Hall staff open this door in a robot's back to change its lithium battery. Coordinates: x from the robot's middle, y back, z above the floor.

The opening in the back covers is x = ±84.6, z = 998.4 to 1220.6, corner radius 12.6. The door should continue their surface, which stands near y = 151 at mid-width and curves forward about 11 mm at the door's sides.

The pack's rear face is at y = 136 and has two M3 threads, 8 mm deep, at x = 0, z = 1050 and 1190. Two fittings stand out from it to y = 148 and must be usable with the door shut: a 20 mm power button at x = -50 and a 24 mm charging socket at x = 50, both at z = 1095.

Parts next to the pack must be self-extinguishing. Moulds may not have slides. Quantity: 500 a year.

Self-extinguishing and matching the neighbouring covers leads to flame-retardant PC-ABS, moulded with a 2.2 mm wall. The door is 168 × 221 mm, which leaves a 0.6 mm seam all round.

The only threads are on the pack, about 15 mm below the door's outer skin, so two screw wells reach down to it. Their 2 mm floors rest on the pack's face and set the door's depth. The M3 heads vanish inside the 6.6 mm wells, and two screws are all that staff undo to open it.

The button and the socket get round holes 1 mm larger in radius. At their centres both fittings end about 2 mm below the outer surface, so most knocks meet the door first; the socket's outer edge is nearly flush.

Wells, holes and rim all run along y. The mould therefore opens straight toward the back without slides.

The model, in build123d:

```python
"""Battery door."""

import math
from bisect import bisect
from dataclasses import dataclass, field
from functools import cache
from itertools import accumulate
from build123d import *

def sin(degrees):
    return math.sin(math.radians(degrees))


def cos(degrees):
    return math.cos(math.radians(degrees))


def polar(r, angle, centre=(0, 0)):
    return centre[0] + r * cos(angle), centre[1] + r * sin(angle)


WALL = 2.2
DRAFT = 1.5


@dataclass(frozen=True)
class Skin:
    """Rows from the bottom up: z, x from, x to, y of the front, y of the back, fullness (back, front), y of the parting."""
    rows: tuple
    start: tuple = None  # depth and kind of a closed lower end
    end: tuple = None  # the same for the upper end


TRUNK = Skin(((906, -104, 104, -98, 128, 3.2, 0), (930, -110, 110, -111, 140, 3.2, 0), (975, -116, 116, -123, 148, (3.6, 3), 0), (1030, -119, 119, -129, 150, (4, 3), 0),
              (1120, -122, 122, -133, 152, (4, 3), 0), (1200, -133, 133, -134, 152, (3.6, 3), 0), (1265, -141, 141, -131, 147, (3.4, 3), 0),
              (1335, -141, 141, -116, 130, (3.2, 2.8), 0), (1372, -139, 139, -101, 116, (3, 2.7), 0), (1396, -132, 132, -89, 104, 2.6, 0),
              (1412, -110, 110, -77, 95, 2.4, 0), (1424, -84, 84, -68, 87, 2.3, 0), (1432, -64, 64, -63, 81, 2.3, 0)))
DOOR = (84, 999, 1220, 12)
BOSS_D, PILOT_D, PILOT_DEPTH, WELL_D, WELL_FLOOR = 5.6, 2.4, 24, 6.6, 2  # screw bosses and wells of the covers
CLEAR = {1.6: 1.8, 2: 2.4, 2.5: 2.9, 3: 3.4, 4: 4.5, 5: 5.5, 6: 6.6, 8: 9}  # clearance holes, ISO 273 medium
DECK_REAR = 132
DOOR_WELLS = [(0, 1050), (0, 1190)]
POWER_BUTTON = (-50, 1095, 10)
CHARGE_SOCKET = (50, 1095, 12)
UPRIGHT = Plane((0, 0, 0), x_dir=(0, 0, 1), z_dir=(0, 1, 0))


def section(x, y0, y1, z0, z1, n, mid, slope):
    """A full oval across the limb, whose two halves lean in from the parting by the draft."""
    y, half, edges = (y0 + y1) / 2, (y1 - y0) / 2, []
    for high, power in zip((z1 - mid, z0 - mid), n):
        lean = min(slope * abs(high), 0.6 * half)
        turns = [k * math.pi / 200 for k in range(201)]
        rise = [abs(math.sin(t)) ** (2 / power) if 0 < k < 200 else 0 for k, t in enumerate(turns)]
        fine = [(y + (half - lean * r) * math.copysign(abs(math.cos(t)) ** (2 / power), math.cos(t)), mid + high * r) for t, r in zip(turns, rise)]
        run = [0, *accumulate(math.dist(a, b) for a, b in zip(fine, fine[1:]))]
        spots = [(bisect(run, s := run[-1] * k / 12) - 1, s) for k in range(1, 12)]
        between = [[a + (b - a) * (s - run[i]) / (run[i + 1] - run[i]) for a, b in zip(fine[i], fine[i + 1])] for i, s in spots]
        ways = [Vector(0, -lean, way * high).normalized() * (run[-1] / 12) for way in (1, -1)]
        edges.append(Edge.make_spline([Vector(x, *p) for p in (fine[0], *between, fine[-1])], ways, parameters=list(range(13)), scale=False))
    return Wire(edges)


def rounded(row, depth, how):
    """Rows that close an end over a depth: a dome, a fuller crown, or a barrel across the limb."""
    x, y0, y1, z0, z1, n, mid = row
    y, out = (y0 + y1) / 2, []
    for f in (0.12, 0.2, 0.3, 0.4, 0.5, 0.6, 0.7, 0.8, 0.87, 0.93, 0.97, 0.99, 1):
        fz, power = {"dome": (f, 2), "crown": (f, 2.4), "z": (0.6 + 0.4 * f, 2)}[how]
        out.append((x + depth * (1 - (1 - f ** power) ** (1 / power)), y + (y0 - y) * f, y + (y1 - y) * f, mid + (z0 - mid) * fz, mid + (z1 - mid) * fz, n, mid))
    return out


def even(rows):
    """Rows at even steps, on curves that pass through the given ones and never overshoot them."""
    flat = [(*r[:5], *(r[5] if isinstance(r[5], tuple) else (r[5], r[5])), r[6]) for r in rows]
    steps = [math.hypot(b[0] - a[0], max(abs(v - u) for u, v in zip(a[1:5], b[1:5]))) for a, b in zip(flat, flat[1:])]
    rates = [[(v - u) / h for u, v in zip(a, b)] for a, b, h in zip(flat, flat[1:], steps)]
    slopes = [rates[0], *([2 * p * q / (p + q) if p * q > 0 else 0 for p, q in zip(a, b)] for a, b in zip(rates, rates[1:])), rates[-1]]
    out, count = [], min(max(round(sum(steps) / 18), 12, len(rows) + 4), 32)
    for i in range(count):
        s, k = i * sum(steps) / (count - 1), 0
        while k < len(steps) - 1 and s > steps[k]:
            s, k = s - steps[k], k + 1
        t, h = s / steps[k], steps[k]
        r = [(1 + 2 * t) * (1 - t) ** 2 * a + t * (1 - t) ** 2 * h * p + t * t * (3 - 2 * t) * b + t * t * (t - 1) * h * q
             for a, b, p, q in zip(flat[k], flat[k + 1], slopes[k], slopes[k + 1])]
        out.append((*r[:5], (r[5], r[6]), r[7]))
    return out


@cache
def laid(skin, wall=0.0):
    """The skin's rows with their closed ends, moved inward by a wall."""
    rows = list(skin.rows)
    if wall:
        near = [(rows[max(k - 1, 0)], rows[min(k + 1, len(rows) - 1)]) for k in range(len(rows))]
        rows = [(r[0], *(r[i] + wall * math.hypot(1, (b[i] - a[i]) / (b[0] - a[0])) * (1 if i % 2 else -1) for i in range(1, 5)), *r[5:]) for r, (a, b) in zip(rows, near)]
    for way, how in ((1, skin.start), (-1, skin.end)):
        first, rest = (rows[0], rows[1:]) if way > 0 else (rows[-1], rows[-2::-1])
        first = (first[0] + way * (wall if how else -bool(wall)), *first[1:])
        rows = ((rounded(first, way * max(how[0] - wall, 1), how[1]) if how else [first]) + rest)[::way]
    return even(rows)


@cache
def body(skin, wall=0.0):
    """The solid inside a skin; with a wall, the room inside that wall."""
    rows = laid(skin, wall)
    near = [(rows[max(k - 1, 0)], rows[min(k + 1, len(rows) - 1)]) for k in range(len(rows))]
    steep = [min(math.hypot(1, max(abs(b[1] - a[1]), abs(b[2] - a[2])) / (b[0] - a[0])), 4) for a, b in near]
    return Solid.make_loft([UPRIGHT * section(*r, math.tan(math.radians(DRAFT)) * s) for r, s in zip(rows, steep)])


WAYS = {"x": Vector(1, 0, 0), "y": Vector(0, 1, 0), "z": Vector(0, 0, 1)}


def spot(axis, level, u, v):
    return Vector({"x": (level, u, v), "y": (u, level, v), "z": (u, v, level)}[axis])


def disc(d, centre=(0, 0)):
    return [(*centre, d / 2)]


def oblong(u0, u1, v0, v1, r=0):
    (u0, u1), (v0, v1) = sorted((u0, u1)), sorted((v0, v1))
    return list(dict.fromkeys([(u0 + r, v0 + r, r), (u1 - r, v0 + r, r), (u1 - r, v1 - r, r), (u0 + r, v1 - r, r)]))


def sketch(axis, level, outline, grow=0.0):
    rings = [(u, v, r + grow) for u, v, r in outline]
    if len(rings) == 1:
        return Face(Wire.make_circle(rings[0][2], Plane(spot(axis, level, *rings[0][:2]), z_dir=WAYS[axis])))
    normals = [math.degrees(math.atan2(b[1] - a[1], b[0] - a[0]) - math.acos((a[2] - b[2]) / math.dist(a[:2], b[:2]))) for a, b in zip(rings, rings[1:] + rings[:1])]
    on, edges = lambda ring, angle: spot(axis, level, *polar(ring[2], angle, ring)), []
    for k, ring in enumerate(rings):
        way = math.copysign(1, ring[2])
        turn = way * ((way * (normals[k] - normals[k - 1]) + 1e-6) % 360)
        if ring[2] and abs(turn) > 0.01:
            edges.append(Edge.make_three_point_arc(on(ring, normals[k - 1]), on(ring, normals[k - 1] + turn / 2), on(ring, normals[k])))
        edges.append(Edge.make_line(on(ring, normals[k]), on(rings[(k + 1) % len(rings)], normals[k])))
    return Face(Wire(edges))


def prism(axis, a, b, outline, draft=0.0):
    """The solid of an outline from level a to level b; with draft it grows toward b."""
    if not draft:
        return Solid.extrude(sketch(axis, a, outline), WAYS[axis] * (b - a))
    grow = abs(b - a) * math.tan(math.radians(draft))
    if len(outline) == 1:
        u, v, r = outline[0]
        return Solid.make_cone(r, r + grow, abs(b - a), Plane(spot(axis, a, u, v), z_dir=WAYS[axis] * (b - a)))
    return Solid.make_loft([sketch(axis, a, outline).outer_wire(), sketch(axis, b, outline, grow).outer_wire()], ruled=True)


@dataclass
class Moulding:
    """A cover and the shapes that part its mould. The cavity leaves along way (+1 or -1) of axis."""
    outer: Solid
    room: Solid
    axis: str
    way: int
    under: list  # all that lies on the core's side of the parting
    windows: list = field(default_factory=list)  # openings that the cavity's steel forms
    bosses: list = field(default_factory=list)
    pilots: list = field(default_factory=list)  # blind holes in bosses, from inside
    wells: list = field(default_factory=list)  # screw wells, from outside
    keep: Solid = None  # an inset panel is what lies within this
    plugs: list = field(default_factory=list)  # openings that the core's steel fills as far as the skin

    def wall_at(self, u, v):
        ray = Axis(spot(self.axis, 0, u, v), WAYS[self.axis])
        return self.way * max(self.way * p.dot(WAYS[self.axis]) for p, _ in self.room.find_intersection_points(ray))

    def boss(self, level, centres):
        """Bosses for tapping screws that come from behind, standing on a face at level."""
        for c in centres:
            top = self.wall_at(*c)
            self.bosses.append(prism(self.axis, level, top + self.way * 14, disc(BOSS_D, c), 0.7))
            self.pilots.append(prism(self.axis, level, level + self.way * min(abs(top - level) - 1.5, PILOT_DEPTH), disc(PILOT_D, c), -0.6))
        return self

    def well(self, level, centres):
        """Wells for screws that come from outside, their floors standing on a face at level."""
        for c in centres:
            top, seat = self.wall_at(*c) + self.way * 18, level + self.way * WELL_FLOOR
            self.bosses.append(prism(self.axis, level, top, disc(WELL_D + 3.2, c), 0.7))
            self.wells.append(prism(self.axis, seat, top, disc(WELL_D, c), 0.7) + prism(self.axis, level, seat, disc(CLEAR[3], c)))
        return self


def grown(outline, by):
    return [(u, v, r + by) for u, v, r in outline]


def through(outline, by=0.0, axis="y"):
    """What lies within an outline, right through the robot."""
    return prism(axis, -250, 250, grown(outline, by))


def panel(skin, axis, way, outline, raised=0.0):
    """A panel that is let into a skin or, if raised, bonded onto it."""
    outer, room = (body(skin, -raised), body(skin, -0.1)) if raised else (body(skin), body(skin, WALL))
    return Moulding(outer, room, axis, way, [], keep=prism(axis, 0, way * 250, outline))


def centred(half_width, z0, z1, r):
    return oblong(-half_width, half_width, z0, z1, r)


def door_shell():
    door = panel(TRUNK, "y", 1, centred(*DOOR))
    door.windows = [through([opening], 1) for opening in (POWER_BUTTON, CHARGE_SOCKET)]
    return door.well(DECK_REAR + 4, DOOR_WELLS)


m = door_shell()

with BuildPart() as cover:
    add(m.outer, clean=False)
    if m.keep:
        add(m.keep, mode=Mode.INTERSECT, clean=False)
    for steel in (*m.under, *m.plugs, *m.windows, m.room - m.bosses if m.bosses else m.room, *([m.wells + m.pilots] if m.wells or m.pilots else [])):
        add(steel, mode=Mode.SUBTRACT, clean=False)

result = max(cover.solids(), key=lambda s: s.volume)
```
